- Floor of the gear chamber in a round gear motor. It holds the lower ends of three gear pins and the output shaft.
- Datum: underside and rotor axis; x points to the cover's right ear.
- Below lies the stator, pressing up with 53 N. A 2.3 mm peg stands 0.8 mm out of it at 20.5 mm radius, −27°.
- Rotor: 5.84 mm pinion passes up the axis; a 9 mm collar thrusts on the underside.
- Pins, 2.00 mm: (−1.59, 11.89), (10.63, 7.48), (11.54, −5.99).
- Output pivot bush, 8 mm outside: (0, −13).
- Cover: underside 14.79 mm up, with slots 1.6 mm radially by 2.3 mm, centred at 22.6 mm radius, at 0, 145 and 215°. This part must hold that distance.
- Can bore 48.18 mm. A lead outlet 19.4 mm wide stands at 78°. Its inner face is hollowed to 22.6 mm radius, so its edges come in to 20.4 mm from the axis, measured along 78°.
- 50,000 a year.

One steel pressing does the work of plate and spacers. It is DC01, 1.21 mm thick, from a progressive die, then zinc-plated.

Three legs, 4 mm wide, are folded up from the rim. Their shoulders stop at 14.79 mm against the cover and so set the gears' end float; the stator's 53 N keeps them there. A tenon on each, 2 mm wide and 1 mm high, enters its slot and stops the plate turning. Relief slots 1.6 mm wide beside each leg keep the fold from dragging the plate out of flat.

Pin holes are 1.98 mm for a press fit, and the bush hole is 8 mm. They are reamed after plating, to a true position of 0.04 mm, in a jig paired with the cover's. Otherwise the pins would lean and the gear centres shift.

The middle hole is 6.5 mm: it passes the pinion with 0.33 mm a side and still stops the rotor's collar. A 2.5 mm hole takes the stator's peg, and the rim is cut back to 18.7 mm for the outlet, 1.7 mm short of its edges; the cut is 20 mm wide, which leaves the outlet 0.3 mm a side.

The part in CadQuery (millimetres):

```python
"""Gear plate."""

from math import acos, cos, degrees, radians, sin
import cadquery as cq

CAN_R, CAN_H, SHEET, PLATE = 25, 40, 0.91, 1.21
CAN_IN = CAN_R - SHEET
COVER_Z = CAN_H - PLATE
GAP_W = 17
LEAD_TURN = -12
OFFSET = 13  # of the output shaft from the rotor
GEAR_PLATE_Z = 24
CLAWS = 6
POLE_R = CAN_IN - 0.1
POLE_FLAT = 18.7
POLE = 180 / CLAWS
SKEW = POLE / 4  # sets the angle of the stator's peg
PEG_R = 20.5
PEG_HOLE = 2.5
TOP_PEG = -2 * SKEW
PIN_SEAT = 1.98
STAGES = [(0.4, 12, 48, 0.2, 1.8), (0.5, 12, 40, 2.8, 5), (0.6, 12, 33, 5.5, 7.7), (0.6, 12, 33, 8.2, 11.2)]  # the second wheel passes over the rotor's pinion, clear of its float
LEG_ANGLES, LEG_R, LEG_W, LEG_BEND, RELIEF, PINION_HOLE = (0, 145, 215), 23.2, 4, 0.7, 1.6, 6.5
TENON_W = 2
TENON_H = 1
CENTRES = [m * (pinion + wheel) / 2 for m, pinion, wheel, *_ in STAGES]
RADII = [0, CENTRES[0], OFFSET, OFFSET, OFFSET]
STEPS = [degrees(acos((a * a + b * b - c * c) / (2 * a * b))) for a, b, c in zip(RADII[1:], RADII[2:], CENTRES[1:])]
AXIS_ANGLES = [radians(sum(STEPS[max(i - 1, 0):]) - 90) for i in range(len(RADII))]
AXES = [(r * cos(a), r * sin(a)) for r, a in zip(RADII, AXIS_ANGLES)]  # rotor, three pins, output
PIVOT_BUSH_D = 8
OUTLET_W = GAP_W - 0.2
HOOK = 1.3
HOOK_W = OUTLET_W + 2 * HOOK


def on_circle(radius, angles):
    return [(radius * cos(radians(a)), radius * sin(radians(a))) for a in angles]


def turned(body, angle):
    return body.rotate((0, 0, 0), (0, 0, 1), angle)


def gear_plate_outline():
    outlet = (
        cq.Workplane("XY")
        .box(HOOK_W + 0.6, 10, PLATE, centered=(True, True, False))
        .edges("|Z")
        .fillet(0.6)
        .translate((0, POLE_FLAT + 5, 0))
    )
    return cq.Workplane("XY").circle(POLE_R).extrude(PLATE).cut(turned(outlet, LEAD_TURN))  # clears the outlet


root, shoulder = LEG_R - PLATE - LEG_BEND, COVER_Z - GEAR_PLATE_Z

notch = (
    cq.Workplane("XY", origin=(root, 0, 0))
    .rect(5, LEG_W, centered=(False, True))
    .extrude(PLATE)
    .pushPoints([(2, -(LEG_W + RELIEF) / 2), (2, (LEG_W + RELIEF) / 2)])
    .slot2D(6, RELIEF)
    .extrude(PLATE)
)

leg = (
    cq.Workplane("XZ")
    .moveTo(root - 1, 0)
    .lineTo(root, 0)
    .tangentArcPoint((LEG_R, PLATE + LEG_BEND), relative=False)
    .lineTo(LEG_R, shoulder)
    .lineTo(LEG_R - PLATE, shoulder)
    .lineTo(LEG_R - PLATE, PLATE + LEG_BEND)
    .tangentArcPoint((root, PLATE), relative=False)
    .lineTo(root - 1, PLATE)
    .close()
    .extrude(LEG_W / 2, both=True)
)
tenon = (
    cq.Workplane("XY")
    .box(PLATE, TENON_W, TENON_H, centered=(True, True, False))
    .translate((LEG_R - PLATE / 2, 0, shoulder))
)
leg = leg.union(tenon)

plate = gear_plate_outline()
for angle in LEG_ANGLES:
    plate = plate.cut(turned(notch, angle))

holes = (
    cq.Workplane("XY")
    .circle(PINION_HOLE / 2)
    .extrude(PLATE)
    .pushPoints(AXES[1:4])
    .circle(PIN_SEAT / 2)
    .extrude(PLATE)
    .pushPoints(AXES[4:])
    .circle(PIVOT_BUSH_D / 2)
    .extrude(PLATE)
    .pushPoints(on_circle(PEG_R, [TOP_PEG + LEAD_TURN]))
    .circle(PEG_HOLE / 2)
    .extrude(PLATE)
)
plate = plate.cut(holes)

for angle in LEG_ANGLES:  # these legs bear on the cover, and so set the gears' end float
    plate = plate.union(turned(leg, angle))

result = plate
```
